Please design the seal under a small service hatch on the sloping back of a robot's turret. Water jets from any side must stay out (IP65), and customers will open the hatch now and then.

All positions are from the hatch's centre. The hatch is a flat, painted aluminium plate, 84 x 66 x 2 mm, with 6 mm corner radii. It closes an opening of 58 x 48 mm with 9 mm corners, in a milled face. Four M4 screws sit at (±36, ±27). Around each, a steel ring, 6 mm outside and 1 mm high, sets the distance between plate and face. The plate is thin, so the seal must close with little force. It sees 0 to 45 °C and some oil mist. 300 arms a year, one hatch on each.

A 2 mm plate on four screws would bow over a hard rubber seal. Closed-cell nitrile foam yields under light pressure, holds no water and stands oil.

The steel rings fix the closed height at 1 mm. Foam of 1.5 mm is then squeezed by a third, whoever tightens the screws, and it can spring back when the hatch is opened.

The outline is the hatch's own, 84 x 66 mm, and the inside follows the opening, 58 x 48. That gives a band 13 mm wide at the ends and 9 along the long sides, all of it between flat faces. The four holes are 6 mm, so the rings sit in them and the foam locates itself on them. Outside each hole 3 mm of foam remains.

It is cut from sheet on a knife plotter. At 300 a year this needs no cutting die. A laser won't do: most closed-cell nitrile foam is blended with PVC, which gives off hydrogen chloride when it burns, a danger to the operator and the machine.

The model, in FreeCAD:

```python
"""Hatch gasket."""

import FreeCAD as App
import Part
from FreeCAD import Vector

GASKET_T, GASKET_FIT = 1.5, 1  # closed-cell foam under the covers, and the same squeezed
GASKET_STOP = (4.3, 6, GASKET_FIT)  # a steel ring round each cover screw sets the squeeze
HATCH_L, HATCH_W, HATCH_RIM = 66, 84, 6


def oblong(x0, x1, y0, y1, r):
    """A block of the gasket's thickness with rounded upright edges."""
    block = Part.makeBox(x1 - x0, y1 - y0, GASKET_T, Vector(x0, y0, 0))
    return block.makeFillet(r, [e for e in block.Edges if e.BoundBox.ZLength > GASKET_T / 2])


def grid(length, width, x=0.0, y=0.0):
    return [(x + u * length / 2, y + v * width / 2) for u, v in ((1, 1), (-1, 1), (-1, -1), (1, -1))]


HATCH_OPENING = oblong(-HATCH_W / 2 + 13, HATCH_W / 2 - 13, -HATCH_L / 2 + 9, HATCH_L / 2 - 9, 9)

gasket = oblong(-HATCH_W / 2, HATCH_W / 2, -HATCH_L / 2, HATCH_L / 2, 6)
screws = [
    Part.makeCylinder(GASKET_STOP[1] / 2, GASKET_T, Vector(x, y, 0))
    for x, y in grid(HATCH_W - 2 * HATCH_RIM, HATCH_L - 2 * HATCH_RIM)
]

result = gasket.cut([HATCH_OPENING] + screws)
Part.show(result)
```
